In each drug compartment of a hospital delivery robot, a lift-out shelf rests on a pair of these, one on each side wall, at any of three heights. The walls are stainless sheet, 288 mm apart. The shelf is a tray 410 mm deep and 283 mm wide, with a rim 20 mm high. It carries 400 N, which may stand right beside one wall. It must not slide out when the robot brakes, nor tip when someone leans on its front edge, yet staff lift it out without tools. The compartment is wiped with disinfectant. A robot has twelve, which makes 2,400 a year.

The shelf needs a ledge, an end stop at front and back, and something above its rim against tipping. One strip of 1 mm stainless 304 gives all three, and it can be welded to the stainless wall and wiped with it.

It is laser-cut, the two stops are folded up first, and then the channel. The lower leg is 15 mm wide. With all 400 N at its edge, the bending stress is 400 × 14 over 68 mm³ = 82 MPa.

The stops stand 5 mm above the ledge, with 1 mm of play at each end of the shelf. The upper lip, 10 mm wide, lies 26 mm above the ledge. That leaves 6 mm over the 20 mm rim: enough to lift the shelf over the stops, and little enough that it can't tip out. The web takes 1 mm on each side, so the shelf keeps 1.5 mm of side play.

The model, in build123d:

```python
"""Shelf rail. A channel: the shelf lies on its lower leg, between two stops, and the lip keeps it from tipping."""

import math
from build123d import *

X = Vector(1, 0, 0)
Z = Vector(0, 0, 1)
SIDES = (1, -1)
LINER_T = 1
SHELF_L = 410
SHELF_RIM = 20
SHELF_RAIL, SHELF_LIP, SHELF_STOP = 15, 10, 5  # the shelf is lifted over the stop to come out


def tan(degrees):
    return math.tan(math.radians(degrees))


def sin(degrees):
    return math.sin(math.radians(degrees))


def outline(corners, plane=Plane.XY):
    """A face through corners (u, v) or (u, v, radius), looking along the plane's normal."""
    if sum(a[0] * b[1] - b[0] * a[1] for a, b in zip(corners, corners[1:] + corners[:1])) < 0:
        corners = corners[::-1]
    points, ends, edges = [Vector(c[0], c[1]) for c in corners], [], []
    for k, (corner, p) in enumerate(zip(corners, points)):
        radius = corner[2] if len(corner) > 2 else 0
        back, ahead = (points[k - 1] - p).normalized(), (points[(k + 1) % len(points)] - p).normalized()
        half = back.get_angle(ahead) / 2
        middle = p + (back + ahead).normalized() * (radius / sin(half) - radius) if radius else None
        ends.append((p + back * (radius / tan(half)), middle, p + ahead * (radius / tan(half))))
    for (start, middle, end), following in zip(ends, ends[1:] + ends[:1]):
        if middle is not None:
            edges.append(Edge.make_three_point_arc(start, middle, end))
        if (following[0] - end).length > 1e-6:
            edges.append(Edge.make_line(end, following[0]))
    return plane * Face(Wire(edges))


def folded(path, thickness, radius):
    """The corners of a bent sheet's section: one face follows the path, the sheet lies to its left."""
    points = [Vector(*p) for p in path]
    ways = [(b - a).normalized() for a, b in zip(points, points[1:])]
    right, left = [], []
    for p, before, after in zip(points, ways[:1] + ways, ways + ways[-1:]):
        turn = before.cross(after).Z
        across = p + Z.cross(before + after) * (thickness / (1 + before.dot(after)))
        radii = (0, 0) if abs(turn) < 1e-9 else (radius + thickness, radius) if turn > 0 else (radius, radius + thickness)
        right.append((p.X, p.Y, radii[0]))
        left.append((across.X, across.Y, radii[1]))
    return right + left[::-1]


def flange(corner, out, way, leg, thickness):
    """The section of a square flange with an inner radius of one thickness; corner is its sharp outer corner."""
    path = [(-2 * thickness - 1, 0), (0, 0), (0, leg)]
    return outline(folded(path, thickness, thickness), Plane(corner, out, out.cross(way)))


def at_x(x):
    """A sketch plane with u = y and v = z; it looks toward +x."""
    return Plane.YZ.offset(x)


t, end, top = LINER_T, SHELF_L / 2 + 2, SHELF_RIM + SHELF_STOP + 2
with BuildPart() as rail:
    extrude(outline(folded([(SHELF_LIP, top), (0, top), (0, -t), (SHELF_RAIL, -t)], t, t), at_x(0)), end - 2 * t, both=True)
    for s in SIDES:
        extrude(flange((s * end, (SHELF_RAIL + 4 * t) / 2, -t), s * X, Z, SHELF_STOP + t, t), (SHELF_RAIL - 4 * t) / 2, both=True)

result = rail.part
```
